A draw-out breaker plugs onto its terminals through six clusters. In each, sixteen fingers, eight above and eight below, bridge two copper blades that lie end to end. Together they carry 3200 A, and 85 kA for 1 s. Design the finger; 192,000 a year are needed.

The datum is the blades' middle plane, halfway between the two contact lines.
- Blades: 20 mm thick, contact lines 35 mm apart, ends 17 mm apart. The nearer bar thickens to 30 mm at 26 mm from the datum. One blade slides in and out, with a 3 mm chamfer at its tip.
- A leaf spring presses on the finger's back with 70 N, 25 mm from the middle plane.
- A 4 mm pin passes through the row, 18.5 mm from that plane, and keeps the fingers when the blade is out. Each finger must settle on its blades by itself.
- Pitch along the pin: 8.1 mm.

Each finger carries 3200 / 16 = 200 A and has to touch both blades surely. It is ETP copper, 8 mm thick, silver plated. At 192,000 a year it is stamped from strip; the pin's hole is drilled, and tumbling rounds the edges that slide on the blade.

It touches on two domes of 6.5 mm radius, 35 mm apart. Two points always find their seat, and each gets half of the spring's 70 N. The round dome also climbs the blade's chamfer. Between the domes the underside arches to 2 mm above the level of the blades' faces. That crown stands over the gap between their ends; over the faces themselves it clears 1.1 mm at most.

The back is rounded to 12 mm, so the leaf presses in the middle however the finger tilts. The hole is 4.5 mm for the 4 mm pin and leaves the finger free to settle.

The body is 13 mm high at the hole, which leaves 8.5 x 8 = 68 mm²: 200 / 68 = 2.9 A/mm². At 48 mm overall it ends 2 mm before the thicker bar.

The model, in CadQuery:

```python
"""Cluster finger. Bridges conductor and blade on its two domes; the leaf presses on its back."""

import math
import cadquery as cq


def polar(centre, radius, angle):
    return (centre[0] + radius * math.cos(math.radians(angle)), centre[1] + radius * math.sin(math.radians(angle)))


def heading(start, end):
    return math.degrees(math.atan2(end[1] - start[1], end[0] - start[0]))


BLADE_T = 20
FINGER_T = 8
CLUSTER_PIN_Z = 18.5
CLUSTER_BACK = 25
DOME_Y, DOME_R = 17.5, 6.5


def belt(plane, *circles):
    """The outline that a belt takes, anticlockwise round (centre, radius) circles; a negative radius is a hollow."""
    pairs = list(zip(circles, circles[1:] + circles[:1]))
    normals = [heading(a, b) - math.degrees(math.acos((ra - rb) / math.dist(a, b))) for (a, ra), (b, rb) in pairs]
    outline = cq.Workplane(plane).moveTo(*polar(*circles[0], normals[-1]))
    for k, ((a, ra), (b, rb)) in enumerate(pairs):
        arrive, leave = normals[k - 1], normals[k]
        wrap = (leave - arrive) % 360 if ra > 0 else -((arrive - leave) % 360)
        outline = outline.threePointArc(polar(a, ra, arrive + wrap / 2), polar(a, ra, leave))
        outline = outline.lineTo(*polar(b, rb, leave))
    return outline.close()


dome = BLADE_T / 2 + DOME_R
result = (
    belt("YZ", ((-DOME_Y, dome), DOME_R), ((0, -18), -30), ((DOME_Y, dome), DOME_R), ((0, CLUSTER_BACK - 12), 12))
    .moveTo(0, CLUSTER_PIN_Z)
    .circle(4.5 / 2)
    .extrude(FINGER_T / 2, both=True)
)
```
